This floor closes the underside of a 400 mm wide wall cabinet and forms the lower edge of its door opening, in a plant room with dripping pipes. With x from the cabinet's middle, y up from the underside and z from the wall, it fits between side walls 397.6 mm apart and against a back whose inner face is at z 1.2 mm; the side walls end in 25 mm frames at z 179.5 mm with flared lips, which this edge continues, the door's inner face shuts at z 198.8 mm, and a mounting plate passes in with its lower edge at y 30 mm. Three 32 mm cables and a control cable rise around x 0, z 92 mm through a 240 x 120 mm gland plate fitted from below, with M5 screw places at x 0 and ±90, z 42 and 142 mm; 1,500 a year.

Cables have to come in from below, and the gutter round the door must not be interrupted. Laser-cut and folded DC01 of 1.21 mm does both in one piece.

The back and side edges turn up as 14 mm laps, which lie inside the walls and take spot welds; powder coating follows the welding. At the front the sheet folds into a 25 mm frame, so the mounting plate passes with 5 mm to spare. It then runs forward to an 8 mm lip flared down by 60 degrees, so water drips off outside the opening. The lip clears the door by 1 mm, and its ends are mitred to the side lips.

The cable window is 210 x 80 mm. Three cables take 3 x 32 = 96 mm of its length, which leaves 114 mm for gland nuts and the control cable. The gland plate overlaps it by at least 15 mm all round.

CAD program (OpenSCAD, mm):

```openscad
// Floor. x runs from the cabinet's middle and z from the wall, but y from the middle of its height: the underside is at y = -250.

$fn = 96;

THIN = 1.21;
BEND = 1.2;
WIDTH = 400;
HEIGHT = 500;
DEPTH = 200;
BODY_DEPTH = 179.5;
DOOR_INSIDE = DEPTH - THIN;
FRAME = 25;
LIP = 8;
FLARE = 60;
LAP = 14;
LIP_KNEE = DOOR_INSIDE - THIN / 2 * sin(FLARE) - LIP * cos(FLARE);
DOOR_GAP = 1;
WINDOW = [210, 80];
WINDOW_Z = 92;
GLAND_HOLES = [for (z = [-50, 50], x = [90, 0, -90]) [x, WINDOW_Z + z]];
eps = 0.01;

function polar(r, angle) = r * [cos(angle), sin(angle)];
function unit(v) = v / norm(v);
function left(v) = [-v[1], v[0]];
function turned(v, angle) = v * cos(angle) + left(v) * sin(angle);

// One corner of a bent centre line, shifted to its left by d.
function bend(a, corner, b, r, d) =
    let (
        way = unit(corner - a),
        next = unit(b - corner),
        angle = atan2(cross(way, next), way * next),
        s = sign(angle),
        centre = corner - way * r * tan(abs(angle) / 2) + left(way) * r * s,
        steps = round($fn * abs(angle) / 360)
    )
    [for (i = [0 : steps]) centre - s * (r - s * d) * turned(left(way), angle * i / steps)];

// One face of a bent sheet, at d to the left of its centre line.
function face_points(path, r, d) =
    let (n = len(path) - 1)
    concat(
        [path[0] + d * left(unit(path[1] - path[0]))],
        [for (i = [1 : n - 1]) each bend(path[i - 1], path[i], path[i + 1], r, d)],
        [path[n] + d * left(unit(path[n] - path[n - 1]))]
    );

// The section of a sheet that is bent along this centre line.
module folded(path, gauge, radius) {
    r = radius + gauge / 2;
    right_face = face_points(path, r, -gauge / 2);
    left_face = face_points(path, r, gauge / 2);
    polygon(concat(right_face, [for (i = [len(left_face) - 1 : -1 : 0]) left_face[i]]));
}

// A U section by its outside: half its width, the level of its web's face, and where its two legs end.
module channel(half, face, ends, gauge, radius) {
    x = half - gauge / 2;
    web = face + (ends[0] > face ? gauge : -gauge) / 2;
    folded([[-x, ends[0]], [-x, web], [x, web], [x, ends[1]]], gauge, radius);
}

// Centre line of the frame, neck and flared lip at the front of a wall.
function gutter(half, gap = DOOR_GAP) =
    let (
        neck = half - FRAME + THIN / 2,
        front = BODY_DEPTH - THIN / 2,
        knee = LIP_KNEE - gap,
        flare = polar(LIP, FLARE)
    )
    [[half - THIN / 2, front], [neck, front], [neck, knee], [neck + flare[1], knee + flare[0]]];

// What is cut from both ends of a gutter so that it meets its neighbours.
module gutter_mitres(half, span, gap = DOOR_GAP) {
    x = half - FRAME;
    y = span - FRAME;
    knee = LIP_KNEE - gap;
    relief = THIN + BEND;
    reach = sin(FLARE);

    for (m = [0, 1]) mirror([0, m, 0]) {
        // frame
        translate([0, 0, BODY_DEPTH - THIN - eps])
            linear_extrude(THIN + 2 * eps)
                polygon([
                    [x, y + relief - 0.15], [x + relief, y + relief - 0.15],
                    [half - relief, span - relief - 0.15], [half - relief, span], [x, span]
                ]);
        // neck
        translate([x - 1, y, BODY_DEPTH - 2])
            cube([relief + 1, span - y, knee - 1 - (BODY_DEPTH - 2)]);
        // lip
        translate([x + THIN / 2, 0, knee])
            rotate([0, FLARE - 90, 0])
                linear_extrude(6, center = true)
                    polygon([
                        [-3, y], [1.5, y], [1.5, y + 1.2], [LIP, y + LIP * reach],
                        [LIP + eps, y + LIP * reach], [LIP + eps, span], [-3, span]
                    ]);
    }
}

module roof() {
    inner = WIDTH / 2 - THIN;
    top = HEIGHT / 2;
    relief = THIN + BEND;
    rear = [[top - LAP, 1.5 * THIN], [top - THIN / 2, 1.5 * THIN]];

    difference() {
        rotate([90, 0, 90])
            linear_extrude(2 * (inner - relief), center = true)
                folded(concat(rear, gutter(top)), THIN, BEND);
        rotate(90) gutter_mitres(top, WIDTH / 2);
    }
    // laps for spot welds
    translate([0, 0, THIN + relief])
        linear_extrude(BODY_DEPTH - THIN - 2 * relief)
            channel(inner, top, [top - LAP, top - LAP], THIN, BEND);
}

module floor_panel() {
    difference() {
        rotate(180) roof();
        translate([0, -HEIGHT / 2 + THIN + eps, 0])
            rotate([90, 0, 0])
                linear_extrude(THIN + 2 * eps) {
                    translate([0, WINDOW_Z])
                        offset(r = 1) square(WINDOW - [2, 2], center = true);
                    for (p = GLAND_HOLES)
                        translate(p) circle(d = 5.5);
                }
    }
}

floor_panel();
```
